Two of these hold a sextant's wooden handle behind its frame, so 600 are made a year. At one end is the 3 mm frame plate, with a 3.4 mm hole countersunk for M3. At the other is a flat-bottomed seat in the handle, 10.5 mm across, with a 3.4 mm hole beyond it and 10.5 mm from the seat's floor to the screw head, washer included. The seat's floor lies 8 mm above the handle's axis, and the handle is 22 mm thick. Gloved fingers need 22 mm between handle and plate, while the table is 49 mm below the plate when the sextant lies down. A grip pulls the handle sideways with 100 N. Expect salt spray.

Length comes first. Finger room asks for at least 22 + 11 - 8 = 25 mm; the table allows 49 - 11 - 8 = 30 mm. I take 29 mm, which gives the hand 26 mm and keeps the handle 1 mm off the table.

Each post carries half the grip at the handle's axis, 37 mm from the plate: 50 x 37 = 1,850 N·mm. A 10 mm brass bar fits the seat with a little play and sees 19 MPa around its threaded hole. The plate's screw is pulled with about 390 N.

Both ends are alike, so the post cannot be fitted wrongly. Each has an M3 thread 8 mm long in a 10 mm hole. An M3 x 8 enters 5 mm from the plate, an M3 x 16 enters 5.5 mm from the handle. Edges are chamfered 0.3 mm, and the post is painted.

The model, in FreeCAD:

```python
"""Handle post."""

import math
import FreeCAD as App
import Part
from FreeCAD import Vector

PITCH = {1.6: 0.35, 2.5: 0.45, 3: 0.5, 4: 0.7}
BREAK = 0.3  # broken edges
POST_D = 10
POST_L = 29


def tap(d, thread, depth):
    """A tapped hole down from the origin, as a solid to cut; it ends in the drill's point."""
    drill = d - PITCH[d]
    point = drill / 2 / math.tan(math.radians(59))
    down = Vector(0, 0, -1)
    return Part.makeCylinder(d / 2, thread, Vector(0, 0, 0), down).multiFuse([
        Part.makeCylinder(drill / 2, depth, Vector(0, 0, 0), down),
        Part.makeCone(drill / 2, 0, point, Vector(0, 0, -depth), down),
    ])


END_TAP = (3, 8, 10)  # both ends: thread, its length, the hole's depth

end_hole = tap(*END_TAP)

post = Part.makeCylinder(POST_D / 2, POST_L, Vector(0, 0, -POST_L))
rims = [e for e in post.Edges if isinstance(e.Curve, Part.Circle)]
post = post.makeChamfer(BREAK, rims)
post = post.cut(end_hole)
post = post.cut(end_hole.mirror(Vector(0, 0, -POST_L / 2), Vector(0, 0, 1)))

result = post.removeSplitter()
Part.show(result)
```
